- Job: carries two rubber tyres on each end axle of a sewer crawler and passes the drive to them.
- Datum: the crawler's middle plane, x outward along the axle.
- Axle: 11.97 mm diameter from x = 61 to 94, with a round-ended 4 × 4 × 10 key centred at x = 76, its top 7.5 from the axis.
- Hub disc: clamped on the axle's end, it sets the wheel's place. Its face lies at x = 96, with a 19.97 pilot 2 long and three M4 screws on a 26 radius, one in line with the key.
- Outer tyre: bonded, bore 62, x = 77 to 96.
- Inner tyre: bonded, bore 68, outside 84, x = 52 to 70.
- Hull: flat at x = 50, with a 36 diameter boss round the axle out to x = 60.
- Load: 9 N m peak if one wheel takes a whole side's drive.
- Sewage and grit; 480 a year.

Everything here is round about the axle and sits in sewage, so I turn it from 303 stainless and broach the keyway right through.

An 84 mm ring, 7 wide, stands between the tyre seats and gives each tyre a shoulder. Outside it, the 62 seat is a solid hub with a 12 mm bore. Inside it, the 68 seat is a sleeve with a 4 mm wall, which reaches over the hull's boss with 12 mm of air all round and stops 2 mm short of the hull.

A 20 mm recess, 2.2 deep, takes the disc's pilot, so the disc seats on the rim's face and not on the recess floor.

At 9 N m the key pushes with 9/0.006 = 1.5 kN. Over 6 × 1.5 mm of straight flank that is 167 MPa, which sets the need for steel.

Three 16 mm through holes between the M4 threads take out about 0.12 kg.

The part in build123d (millimetres):

```python
"""Main rim. z is the brief's x, outward along the axle from the crawler's middle plane; x here points from the axle to the key."""

from math import cos, radians, sin
from build123d import *

def polar(radius, angle):
    return radius * cos(radians(angle)), radius * sin(radians(angle))


PITCH = {2: 0.4, 2.5: 0.45, 3: 0.5, 4: 0.7, 5: 0.8, 6: 1, 8: 1.25}
LEAD = 0.5  # chamfer on the tyre seats, the ring's edge and the bore's mouth
AXLE_D = 12
KEY = 4
KEYWAY_TO = 7.8
TYRE_IN = 52
RING_IN = 70
RING_OUT = 77
MAIN_FACE = 96
BASE_R = 42
INNER_SEAT_R = 34
SEAT_R = 31
PILOT_D = 20
PILOT_H = 2
DISC_SCREWS = [polar(26, 120 * k) for k in range(3)]
RIM_HOLES, RIM_HOLE_D = [polar(19.5, 60 + 120 * k) for k in range(3)], 16
UP = (0, 0, 1)
TOP_DOWN = (Align.CENTER, Align.CENTER, Align.MAX)


def outline(points, plane=Plane.XY):
    """A face through (x, y) corners; a third number rounds that corner."""
    area = sum(a[0] * b[1] - b[0] * a[1] for a, b in zip(points, [*points[1:], points[0]]))
    with BuildSketch() as sketch:
        Polygon(*[p[:2] for p in (points if area > 0 else points[::-1])], align=None)
        for x, y, radius in (p for p in points if len(p) > 2):
            fillet(sketch.vertices().sort_by_distance((x, y, 0))[0], radius)
    return plane * sketch.sketch


def section(profile):
    """The half section (radius, z) of a turned piece."""
    return outline(profile, Plane.XZ)


def facing(way, *points):
    """Places on a face that looks that way."""
    return Locations(*[Plane(origin=p, z_dir=way).location for p in points])


def bore(d, depth, lead=0.0):
    Cylinder(d / 2, depth, align=TOP_DOWN, mode=Mode.SUBTRACT)
    if lead:
        Cone(d / 2, d / 2 + lead, lead, align=TOP_DOWN, mode=Mode.SUBTRACT)


def tapped(d, depth):
    """A blind thread, drilled two and a half pitches deeper."""
    bore(d, depth)
    bore(d - PITCH[d], depth + 2.5 * PITCH[d])


def keyway(length):
    """A hub's keyway, toward +x."""
    Box(KEYWAY_TO, KEY, 2 * length, align=(Align.MIN, Align.CENTER, Align.CENTER), mode=Mode.SUBTRACT)


def hub_profile(face, start):
    """The bore of a rim, from the disc's pilot inward."""
    return [(PILOT_D / 2 + 0.3, face), (PILOT_D / 2, face - 0.3), (PILOT_D / 2, face - PILOT_H - 0.2), (AXLE_D / 2, face - PILOT_H - 0.2), (AXLE_D / 2, start + LEAD), (AXLE_D / 2 + LEAD, start)]


MAIN_RIM = [(INNER_SEAT_R - 4, RING_IN), (INNER_SEAT_R - 4, TYRE_IN), (INNER_SEAT_R - LEAD, TYRE_IN), (INNER_SEAT_R, TYRE_IN + LEAD), (INNER_SEAT_R, RING_IN), (BASE_R - LEAD, RING_IN),
            (BASE_R, RING_IN + LEAD), (BASE_R, RING_OUT), (SEAT_R, RING_OUT), (SEAT_R, MAIN_FACE - LEAD), (SEAT_R - LEAD, MAIN_FACE), *hub_profile(MAIN_FACE, RING_IN)]

with BuildPart() as rim:
    revolve(section(MAIN_RIM), Axis.Z)
    keyway(MAIN_FACE)
    with facing(UP, *[(x, y, MAIN_FACE) for x, y in DISC_SCREWS]):
        tapped(4, 7.5)
    with facing(UP, *[(x, y, MAIN_FACE) for x, y in RIM_HOLES]):
        bore(RIM_HOLE_D, MAIN_FACE - RING_IN)

result = rim.part
```
